Two of a drone's four rotors turn counter-clockwise, and this is their shaft. 200,000 a year.

Zero is the top of the upper bush. Both bushes are 2 mm in bore, 4 mm outside and 2 mm long; the lower one's underside is at -29.3. Below that a plastic gear with a 1.72 mm bore grips the shaft from -29.8 to -33.6, and bears up against the lower bush.

The propeller sits between +1.7 and +7.2 and is clamped from above by an M1.6 x 4 screw through a 1 mm web. It takes 7 mN m and lifts with 0.7 N at 7,000 rpm. The shaft must not drop through the bushes when the rotor is pushed down.

The clockwise propellers have a square socket, 2.91 mm wide at its mouth. They must not fit. Round the shaft, at +1.2, is a 4.6 mm hole. Expect wet grass.

The shaft needs a slim shank and a stout, keyed head. I turn it on a sliding-head lathe from 3 mm hexagon bar of stainless 304, which doesn't rust in wet bushes. Half the metal goes into chips, little more than a gram a shaft. Heading it from wire of the shank's size would save that, but can't be done: the head's 55 mm³ takes 18 mm of 1.97 mm wire, or nine diameters, and two blows gather about five.

The head is a hexagon, 3 mm across flats. That is wider than the clockwise propeller's square socket, so the wrong propeller stays off. Over its corners it measures 3.5 mm and turns freely in the 4.6 mm hole. It leaves 0.7 mm of wall round the M1.6 thread, which is 3.7 mm deep for the 3 mm that the screw reaches in.

The head's underside stands 0.1 mm above the upper bush and is the shoulder that stops the shaft from dropping. The shank is 1.97 mm, for 0.03 mm of running play. Its lower end is knurled to 1.8 mm over the crests, 0.08 mm tight in the gear, with a chamfer to start the press.

The model, in CadQuery:

```python
"""Rotor shaft, upright as fitted. The brief's zero, the top of the upper bush, is at z = 38.3 here (TOWER_TOP)."""

import math
import cadquery as cq

TOWER_TOP = 38.3
SHAFT_D, SHAFT_END, KNURL_D, KNURL_TOP, END_PLAY = 1.97, 4.7, 1.8, 8.6, 0.2
SHAFT_TOP = 45.5
PROP_SCREW = 1.6
PROP_THREAD = 3.7
TAP_DRILL = 1.25
DRIVE_CCW = (6, 3)

sides, flats = DRIVE_CCW

shoulder = TOWER_TOP + END_PLAY / 2

# The knurl under the gear is drawn plain, at its crests
shaft = (
    cq.Workplane("XZ")
    .polyline([
        (0, SHAFT_END),
        (KNURL_D / 2 - 0.2, SHAFT_END),
        (KNURL_D / 2, SHAFT_END + 0.3),
        (KNURL_D / 2, KNURL_TOP),
        (SHAFT_D / 2, KNURL_TOP + 0.3),
        (SHAFT_D / 2, shoulder),
        (0, shoulder),
    ])
    .close()
    .revolve(360, (0, 0, 0), (0, 1, 0))
)

drive = (
    cq.Workplane("XY", origin=(0, 0, shoulder))
    .polygon(sides, flats / math.cos(math.pi / sides))
    .extrude(SHAFT_TOP - shoulder)
)

result = (
    shaft.union(drive)
    .faces(">Z")
    .workplane(origin=(0, 0, SHAFT_TOP))
    .cboreHole(TAP_DRILL, PROP_SCREW, PROP_THREAD, depth=PROP_THREAD + 0.6)
)
```
